Each rear arm of a folding drone is an open tray that holds four thin leads. This part closes it and gives the arm its body-coloured top.

- Datum: the hinge axis, and the arm's rim as height zero.
- The arm's root has a 10.2 mm radius. Its flanks close in by 4.7° each to a width of 15.4 at 30.5 out.
- The tray is open on top as far as 33.8 out and must be covered. A window 5.8 wide, from 33.0 to 35.6 out, takes the leads on into the beam; it opens downward, and beyond the tray the arm's own roof closes it above. The motor's housing starts 47.9 out.
- The hinge hub, about 8.2 across, rises 2.1 above the rim. The body passes over the arm at that height as it folds. At each end of the swing a flank of the arm stops on a wall of the body, which rises past the rim.
- The leads come up 6 to 7.5 behind the axis.
- The arm has a seat 2.2 below its rim, 26 out, with a 1.6 mm hole for a 1.4 x 4 tapping screw from below, whose head bears 1.0 under the seat.
- Handling loads only. 200,000 a year.

Nothing loads this cover but fingers. What matters is a thin, clean lid that never touches the body, so it is moulded in ABS and painted.

It rises 1.8 mm above the rim, which leaves 0.3 mm under the body when the arm swings. Its outline follows the arm's root and flanks, set in by 0.2 mm at its lower edge, and ends in a blunt nose 39.1 mm out, past the tray's open top. The holes for the hub and the screw leave the cap about 0.1 mm of play to each side, so with an inset of only 0.05 mm it could stand 0.05 mm proud of a flank and touch the wall on which the arm stops. At the level 0.7 mm above the lower edge the inset is 0.27 mm, so that the side leans inward and comes out of the mould. The upper edge is bevelled. Inside it is hollowed to a roof of about 1 mm, which gives the leads some room.

An 8.4 mm hole drops over the hub and locates the root. One 3 mm boss reaches down to the seat at 26 mm and takes the screw from below, so no head shows on top. A slot 3.6 mm wide behind the hub lets the leads out. A small dimple marks the top.

The model, in build123d:

```python
"""Rear arm cap. x runs outward from the rotor axis, so the hinge is at x = -65; z is from the arm's underside, so the rim is at z = 4.4."""

import math
from functools import cache
from build123d import *

CUT = Mode.SUBTRACT
LEAN = 0.014  # draft of 0.8 degrees, in mm a mm
PLAY = 0.2  # running clearance of mouldings
SMALL_PILOT = 1.1
SMALL_BOSS = 3.0
ARM_LENGTH = 65.0
CAP_SEAT = 2.2
ARM_TOP = 4.4
CAP_TOP = 6.2
ROOT_R, ROOT_TAPER, SHOULDER_AT, SHOULDER_R = 10.2, 4.7, 30.5, 5.0
HUB_D = 8.2
CAP_SCREW_X = -39.0
LEAD_EXIT = 7.0
CAP_NOSE, CAP_DIMPLE = {"front": -27.3, "rear": -25.7}, {"front": -49, "rear": -57.5}


def belt(circles, z=0.0, inset=0.0):
    """The face inside a belt laid round circles, at height z."""
    rings = [(Vector(x, y, z), r - inset) for x, y, r in circles]
    pairs = list(zip(rings, rings[1:] + rings[:1]))
    normals = [math.atan2((b - a).Y, (b - a).X) - math.acos((r - s) / (b - a).length) for (a, r), (b, s) in pairs]
    spot = lambda centre, r, angle: centre + Vector(math.cos(angle), math.sin(angle)) * r
    edges = []
    for ((a, r), (b, s)), before, after in zip(pairs, normals[-1:] + normals, normals):
        turn = (after - before) % math.tau - (math.tau if r < 0 else 0)
        edges.append(Edge.make_three_point_arc(spot(a, r, before), spot(a, r, before + turn / 2), spot(a, r, after)))
        edges.append(Edge.make_line(spot(a, r, after), spot(b, s, after)))
    return Face(Wire(edges))


def both_flanks(half):
    """An outline from its half at +y."""
    return half + [(x, -y, r) for x, y, r in reversed(half) if y]


def oblong(x0, x1, y0, y1, r):
    return [(x1 - r, y0 + r, r), (x1 - r, y1 - r, r), (x0 + r, y1 - r, r), (x0 + r, y0 + r, r)]


def walls(circles, *levels, mode=Mode.ADD, smooth=False):
    """Lofts an outline through levels (z, inset)."""
    loft([belt(circles, z, inset) for z, inset in levels], ruled=not smooth, mode=mode)


def turned(at, *steps, mode=Mode.ADD, plane=Plane.XY):
    """Revolves steps (diameter, z) about the upright through at."""
    points = [(0, steps[0][1]), *((d / 2, z) for d, z in steps if d), (0, steps[-1][1])]
    place = plane.location * Pos(at[0], at[1])
    revolve(place * Face(Wire.make_polygon([(r, 0, z) for r, z in points])), Axis.Z.located(place), mode=mode)


def boss(at, d, z0, z1, mode=Mode.ADD):
    """A round boss or hole, d across at z1 and wider by the draft at z0."""
    turned(at, (d + 2 * LEAN * abs(z1 - z0), z0), (d, z1), mode=mode)


def pin(at, d, z0, z1, mode=Mode.ADD, plane=Plane.XY):
    turned(at, (d, z0), (d, z1), mode=mode, plane=plane)


HINGE = (-ARM_LENGTH, 0)


def flank_circle(along, r):
    """A circle in the arm's root that touches its flank, so far from the hinge."""
    taper = math.radians(ROOT_TAPER)
    return along, (ROOT_R - r - along * math.sin(taper)) / math.cos(taper), r


SHOULDER = (SHOULDER_AT - ARM_LENGTH, *flank_circle(SHOULDER_AT, SHOULDER_R)[1:])


def cap_outline(nose):
    return both_flanks([(nose - 4.8, 0.9, 4.8), SHOULDER, (*HINGE, ROOT_R)])


@cache
def arm_cap(end):
    outline = cap_outline(CAP_NOSE[end])
    with BuildPart() as cap:
        # Set in by more than the cap's play, so that it never stands proud of the arm's flanks
        walls(outline, (ARM_TOP, 0.2), (ARM_TOP + 0.7, 0.27), (CAP_TOP - 0.35, 0.75), (CAP_TOP - 0.2, 1.7), (CAP_TOP, 1.95))
        walls(outline, (ARM_TOP, 1.2), (CAP_TOP - 1.05, 1.8), mode=CUT)
        boss((CAP_SCREW_X, 0), SMALL_BOSS, CAP_TOP - 1, CAP_SEAT)
        pin((CAP_SCREW_X, 0), SMALL_PILOT, CAP_SEAT, CAP_TOP - 0.5, CUT)
        pin(HINGE, HUB_D + PLAY, ARM_TOP, CAP_TOP, CUT)
        walls(oblong(HINGE[0] - LEAD_EXIT - 1.3, HINGE[0], -1.8, 1.8, 0.8), (ARM_TOP, 0), (CAP_TOP, 0), mode=CUT)  # way of the leads
        turned((CAP_DIMPLE[end], 0), (1.0, CAP_TOP - 0.3), (1.3, CAP_TOP), mode=CUT)
    return cap.part


result = arm_cap('rear')
```
